Below the deck of a driverless truck, an open steering gear pair needs a guard against fingers and grit, and this is one of two pieces that form its bottom. Seen from above with the steering axis as origin, the ring gear has a tip radius of 184. The pinion's centre is at (0, -216), with a tip radius of 40. A round gearbox case, 230 in diameter, passes down through the middle and turns by 90° each way. M5 spacers hang from the deck at (±181, 75), (±181, -75) and (±75, -181). A 2 mm upright wall, at least 6 clear of the teeth, will be welded on top along the outer edge. The guard must come off with the gearbox in place. It carries only its own weight and dropped grease; 300 pieces a year.

The drive unit hangs through the guard, so a single ring could never come off. I split the floor along the line through both gear centres. The two halves are the same piece, one turned over before its wall is welded on, and they meet with a gap of 1 mm.

Its outer edge follows the gears in straight lines with rounded corners, so the wall above can be bent on a press brake. The floor stands out 6 mm beyond the wall's inner face. With a 2 mm wall that leaves a 4 mm ledge for the weld.

The middle is cut to 236, which leaves 3 mm round the turning case. Three 5.5 mm holes take the screws into the spacers. As it bears almost no load, S235 sheet of 2 mm is enough; it is laser-cut, then painted with the welded guard.

The model, in CadQuery:

```python
"""Guard floor."""

import cadquery as cq

CLEAR = {3: 3.4, 4: 4.5, 5: 5.5, 6: 6.6, 8: 9, 10: 11, 12: 13.5, 16: 17.5, 20: 22}  # clearance holes, ISO 273
GEARBOX_D = 230
GUARD_T = 2
GUARD_PATH = [(0.5, 192), (80, 192), (192, 80), (192, -80), (25, -262), (0.5, -262)]
GUARD_R = 20
GUARD_POSTS = [(181, 75), (181, -75), (75, -181)]

# the floor reaches past the guard path, but stops at the split between the halves
half = cq.Workplane("XY").box(200, 600, 10, centered=(False, True, True)).translate((GUARD_PATH[0][0], 0, 0))

floor = (
    cq.Workplane("XY")
    .polyline(GUARD_PATH)
    .close()
    .offset2D(3 * GUARD_T, "intersection")
    .extrude(GUARD_T / 2, both=True)
    .intersect(half)
    .edges("|Z")
    .edges("not <X")
    .fillet(GUARD_R + 3 * GUARD_T)
)
floor = floor.faces(">Z").workplane(origin=(0, 0, 0)).hole(GEARBOX_D + 6)
floor = floor.faces(">Z").workplane(origin=(0, 0, 0)).pushPoints(GUARD_POSTS).hole(CLEAR[5])

result = floor
```
